This wall closes the tail of a drone's pod and carries the cruise motor, which pushes forward with about 30 N and twists with up to 0.9 N·m. The motor's 3 mm mounting plate lies on the wall's aft face at y 203 (y aft from the aircraft's centre) and is held by four M2.5 screws, 23.3 mm from the thrust line at 45°; the two shells around it, 1.2 mm thick, have inner faces about 28 mm above and 29 mm below that line, and the lower one has a 4 mm locating hole at y 193. Cooling air enters through the upper shell between y 180 and 198, 16 mm wide, and has to reach the motor, as does a 20 × 8 mm plug on its leads; 150 a year.

A flat plate would touch the shells only along its edge, a poor bond for a motor mount. I give the 5 mm web a flange that runs 11 mm forward along both shells, at least 1.2 mm thick. Web and flange follow a tapering section, so the piece is sintered in PA12 and left bare for the adhesive.

The web's thickness equals the length of the M2.5 inserts, which sit in 3.5 mm holes. A 3.6 mm peg drops into the belly's hole and sets the thrust line while the glue cures.

For air there are three 12 mm holes 17 mm out, to the sides and above; a fourth, in the middle, faces the motor's base. The flange is cut away under the inlet, which it would otherwise cover. A 23 × 10 mm slot below passes the motor's plug, so the drive can be taken out without soldering.

CAD program (FreeCAD, mm):

```python
"""Firewall. A web with a flange that is bonded to both shells; its peg in the belly sets the thrust line."""

import math
import FreeCAD as App
import Part
from FreeCAD import Vector

GLUE = 0.15
SEAM = 0.1
SIDES = (1, -1)                        # upper and lower
ROOT_X, ROOT_LE, ROOT_CHORD = 185, -116, 235
CHORD_STEPS = (0, 0, 5, 15, 30, 47, 64, 79, 90, 97, 100)
FOIL = {1: (1.1, 3.0, 4.6, 5.4, 4.8, 3.5, 1.8, 0.5, 0.1), -1: (1.1, 2.4, 3.2, 3.5, 3.4, 2.9, 2.4, 1.7, 0.6)}
WALL = 1.2
POD_ROWS = [
    (0, -364, 274, 15, (-8, 9, 34, 54, 55, 49, 35, 24, 33), (23, 38, 56, 65, 64, 59, 44, 23, 33)),
    (16, -358, 268, 15, (-8, 10, 34, 53, 55, 49, 36, 23, 31), (23, 38, 56, 65, 64, 58, 45, 23, 31)),
    (32, -341, 231, 15, (-7, 10, 33, 51, 52, 48, 37, 21, 16), (23, 37, 54, 63, 62, 57, 47, 25, 16)),
    (48, -314, 203, 14, (-5, 12, 33, 48, 48, 45, 34, 18, 7), (22, 36, 52, 58, 58, 55, 45, 22, 6)),
    (62, -278, 185, 11, (-2, 15, 33, 43, 42, 39, 25, 11, 4), (21, 36, 49, 53, 53, 50, 35, 12, 3)),
    (75, -235, 170, 8, (-1, 14, 28, 34, 34, 29, 15, 6, 2), (16, 30, 40, 42, 42, 37, 20, 6, 2)),
    (90, -191, 154, 4, (0, 9, 20, 25, 24, 18, 9, 4, 1), (9, 16, 23, 26, 26, 20, 9, 4, 1)),
    (108, -161, 138, 2, (2, 8, 15, 17, 16, 11, 6, 3, 1), (5, 9, 13, 14, 14, 11, 6, 3, 1)),
    (132, -137, 121, 0, (3, 7, 12, 13, 12, 9, 5, 2, 1), (3, 6, 8, 9, 9, 7, 5, 3, 1))]
BLEND_END = (166, -122, 238)  # x, leading edge and chord where the blend has become the wing's section
SCOOP_Y = 176
FIREWALL_Y = 203
FIREWALL, FIREWALL_FLANGE, FIREWALL_PEG = (88, 5), 11, 193
FIREWALL_VENTS = 17
FIREWALL_VENT = 12
LEAD_SLOT = (23, 10)
CROSS_R = 23.3


def fair(points, t):
    """The point at t (0 to 1) on the cubic B-spline over these control points."""
    n = len(points)
    knots = [min(max((i - 3) / (n - 3), 0), 1) for i in range(n + 4)]
    k = min(max(int(t * (n - 3)), 0), n - 4)
    run = list(points[k:k + 4])
    for r in (1, 2, 3):
        for j in range(3, r - 1, -1):
            a = (t - knots[j + k]) / (knots[j + k + 4 - r] - knots[j + k])
            run[j] = tuple(p + (q - p) * a for p, q in zip(run[j - 1], run[j]))
    return run[3]


def row(x, le, te, droop, heights, side):
    """Control points of the upper or lower half of the section at x."""
    return [(x, le + (te - le) * s / 100, z + side * SEAM) for s, z in zip(CHORD_STEPS, (-droop, *(side * h for h in heights), 0))]


def foil_row(x, le, chord, side):
    return row(x, le, le + chord, 0, [h * chord / 100 for h in FOIL[side]], side)


def pod_columns(side):
    """The pod's control points, in columns that run from the right wing root to the left one."""
    half = [row(*r[:4], r[4 + (side < 0)], side) for r in POD_ROWS] + [foil_row(*BLEND_END, side), foil_row(ROOT_X, ROOT_LE, ROOT_CHORD, side)]
    return list(zip(*([[(-x, y, z) for x, y, z in r] for r in half[:0:-1]] + half)))


POD_COLUMNS = {side: pod_columns(side) for side in SIDES}


def pod(u, side):
    """The pod's section at u, which runs from the right wing root (0) to the left one (1)."""
    return [fair(column, u) for column in POD_COLUMNS[side]]


def on_skin(u, v, side, out):
    """A point that lies `out` outside the skin's inner face; v runs from the leading edge (0) to the trailing edge (1)."""
    at = lambda u, v: Vector(*fair(pod(u, side), v))
    normal = (at(u + 1e-4, v) - at(u - 1e-4, v)).cross(at(u, v + 1e-4) - at(u, v - 1e-4)) * side
    if not 0 < u < 1:
        normal.x = 0
    normal.normalize()
    return at(u, v) + normal * out


def solve(rising, value):
    low, high = 0.0, 1.0
    for _ in range(30):
        low, high = ((low + high) / 2, high) if rising((low + high) / 2) < value else (low, (low + high) / 2)
    return low


def spline(points, start, end):
    """The cubic spline through these points, at parameters 0, 1, 2..., with these derivatives at its ends."""
    n = len(points)
    slopes = [start] + [(points[i + 1] - points[i - 1]) * 0.5 for i in range(1, n - 1)] + [end]
    for _ in range(30):
        for i in range(1, n - 1):
            slopes[i] = ((points[i + 1] - points[i - 1]) * 3 - slopes[i - 1] - slopes[i + 1]) * 0.25
    after = [p + s * (1 / 3) for p, s in zip(points, slopes)]
    before = [p - s * (1 / 3) for p, s in zip(points, slopes)]
    poles = [points[0], after[0]] + [after[i] * 2 - before[i + 1] for i in range(1, n - 1)] + [before[-1], points[-1]]
    return Part.BSplineCurve(poles, [4] + [1] * (n - 2) + [4], [float(i) for i in range(n)], False, 3)


def curve(u, side, out, first=0.0, last=1.0):
    at = lambda k: on_skin(u, first + (last - first) * k / 24, side, out)
    start, end = [(at(k + 0.01) - at(k - 0.01)) * 50 for k in (0, 24)]
    return spline([at(k) for k in range(25)], start, end)


def stations():
    half = [k / 36 for k in (0, 0.25, 0.6, 1, 1.5, *range(2, 18))]
    return [*half, 0.5, *(1 - u for u in half[::-1])]


def closed(a, b):
    """Two curves that run the same way, joined at both ends."""
    return Part.Wire([a.toShape(), Part.LineSegment(a.EndPoint, b.EndPoint).toShape(),
                      b.toShape(), Part.LineSegment(b.StartPoint, a.StartPoint).toShape()])


def room(out=-GLUE, first=0.015, last=0.94):
    """What the two skins enclose, less the bond line: ribs, frames and pads are cut to it."""
    sections = [closed(*(curve(u, side, out, first, last) for side in SIDES)) for u in stations()]
    return Part.makeLoft(sections, True, False, False, 8)


def inset(face, y, amount):
    """A face across the pod at y, with its outline moved inward."""
    centre = face.CenterOfMass
    sides = []
    for edge in sorted(face.Edges, key=lambda e: math.atan2(e.CenterOfMass.z, e.CenterOfMass.x)):
        first, last = edge.ParameterRange
        points = []
        for k in range(81):
            t = first + (last - first) * k / 80
            p = edge.valueAt(t)
            inward = edge.tangentAt(t).cross(Vector(0, 1, 0))
            inward.normalize()
            if inward.dot(centre - p) < 0:
                inward = inward * -1
            points.append(Vector(p.x, y, p.z) + inward * amount)
        side = Part.BSplineCurve()
        side.interpolate(points)
        sides.append(side)
    # neighbouring sides end where they cross
    corners = [a.toShape().distToShape(b.toShape())[1][0][0] for a, b in zip(sides, sides[1:] + sides[:1])]
    edges = []
    for i, side in enumerate(sides):
        start, end = corners[i - 1], corners[i]
        first, last = side.parameter(start), side.parameter(end)
        trimmed = Part.BSplineCurve()
        trimmed.interpolate([start] + [side.value(first + (last - first) * k / 80) for k in range(1, 80)] + [end])
        edges.append(trimmed.toShape())
    return Part.Face(Part.Wire(edges))


def rounded(box, length, radius):
    """The box with its four edges of this length rounded."""
    return box.makeFillet(radius, [e for e in box.Edges if abs(e.Length - length) < 1e-6])


def scoop_hole():
    return rounded(Part.makeBox(16, 18, 50, Vector(-8, SCOOP_Y + 13 - 9, 0)), 50, 4)


width, web = FIREWALL
inside = room()
depth = web + FIREWALL_FLANGE
wall = Part.makeBox(width, depth, 90, Vector(-width / 2, FIREWALL_Y - depth, -45)).common(inside)

# the pocket behind the web leaves the flange, which is open at the scoop
y = FIREWALL_Y - web
corners = [Vector(x * width / 2, y, z * 45) for x, z in ((-1, -1), (1, -1), (1, 1), (-1, 1), (-1, -1))]
outline = Part.Face(Part.makePolygon(corners)).common(inside).Faces[0]
hollow = inset(outline, y, WALL).extrude(Vector(0, -FIREWALL_FLANGE, 0))
behind = Part.makeBox(width, FIREWALL_FLANGE, 90, Vector(-width / 2, y - FIREWALL_FLANGE, -45))
flange = behind.cut(hollow).cut(scoop_hole())
pocket = behind.cut(flange)
wall = wall.cut(pocket)

belly = pod(0.5, -1)
peg = Vector(*fair(belly, solve(lambda v: fair(belly, v)[1], FIREWALL_PEG)))
wall = wall.fuse(Part.makeCylinder(3.6 / 2, 2 * WALL, peg - Vector(0, 0, WALL)))


def bore(diameter, radius, angle):
    """A hole through the web, at this radius and angle from the thrust line."""
    a = math.radians(angle)
    return Part.makeCylinder(diameter / 2, web, Vector(radius * math.cos(a), FIREWALL_Y, radius * math.sin(a)), Vector(0, -1, 0))


holes = [bore(FIREWALL_VENT, 0, 0)]
holes += [bore(FIREWALL_VENT, FIREWALL_VENTS, angle) for angle in (0, 90, 180)]
slot_width, slot_height = LEAD_SLOT  # passes the motor's plug
slot = Part.makeBox(slot_width, web, slot_height, Vector(-slot_width / 2, FIREWALL_Y - web, -FIREWALL_VENTS - 1 - slot_height / 2))
holes.append(rounded(slot, web, 3))
holes += [bore(3.5, CROSS_R, angle) for angle in (45, 135, 225, 315)]
for hole in holes:
    wall = wall.cut(hole)

result = wall
Part.show(result)
```
